We need the piece that holds the upper edge of a shoulder cover on a flooded underwater vehicle, one each side, two a year. Datum: the hull's centreline and the point midway between two ring frames.

- The rings' ledges leave 1,526 mm between them.
- A side frame, 12 thick, stands below at x 160 to 172. Its top is 12 mm under the hull's outside.
- An aluminium rail, 50 x 6, lies flush with the outside at x 160 to 210. It is carried by your part and must show no weld bead.
- The cover, 6 thick, begins at x 212. Its M6 screws stand at x 223, y 0 and ±412.5.
- Two cross ledges butt against the inner edge at y -358 and +38.
- Foam begins 8 mm under the side frame's top level.

A crewman may put 1 kN on the cover's edge. The frame round it is of welded aluminium and lives in sea water.

Rail and cover are both 6 thick and the frame's top lies 12 down, so a flat strip of 6 mm fills the step. I cut it by laser from 5052-H32, which welds to the frame and stands sea water.

It is 76 wide, from x 160 to 236. That leaves 13 mm of metal outboard of the screws' centres. With 1 kN at the screw line, 51 mm from the frame's face, 200 mm of its length bends to 51,000 / (200 x 6² / 6) = 42 MPa, without counting the rail.

Seven 14 mm holes at x 192 let the rail be welded from below, so no bead lies outside. They clear the side frame by 13 mm.

The three M6 holes are drilled and tapped after welding, when the strip has stopped moving. The pattern is symmetric about its middle, so the same piece, turned end for end, serves the other side.

The part in CadQuery (millimetres):

```python
"""Middle rail ledge. The solid's origin is the middle of its underside, 198 outboard of the hull's centreline; the code's places count y from the nose, where the brief's y 0 is 2510."""

import cadquery as cq

SKIN = 6
MIDDLE, STERN = 1685, 3335
RAIL_X = 160
PLUG_WELD_D = 14
LEDGE_W = 124
RAIL_LEDGE_W, RAIL_SCREW_X = 76, 223

BAY_LENGTH = STERN - MIDDLE
LEDGE_X = RAIL_X + RAIL_LEDGE_W / 2

result = (
    cq.Workplane("XY")
    .box(RAIL_LEDGE_W, BAY_LENGTH - LEDGE_W, SKIN, centered=(True, True, False))
    # edge screws
    .faces(">Z")
    .workplane(origin=(RAIL_SCREW_X - LEDGE_X, 0, 0))
    .rarray(1, BAY_LENGTH / 4, 1, 3)
    .hole(6)
    # plug welds
    .faces(">Z")
    .workplane(origin=(RAIL_X + 32 - LEDGE_X, 0, 0))
    .rarray(1, BAY_LENGTH / 8, 1, 7)
    .hole(PLUG_WELD_D)
)
```
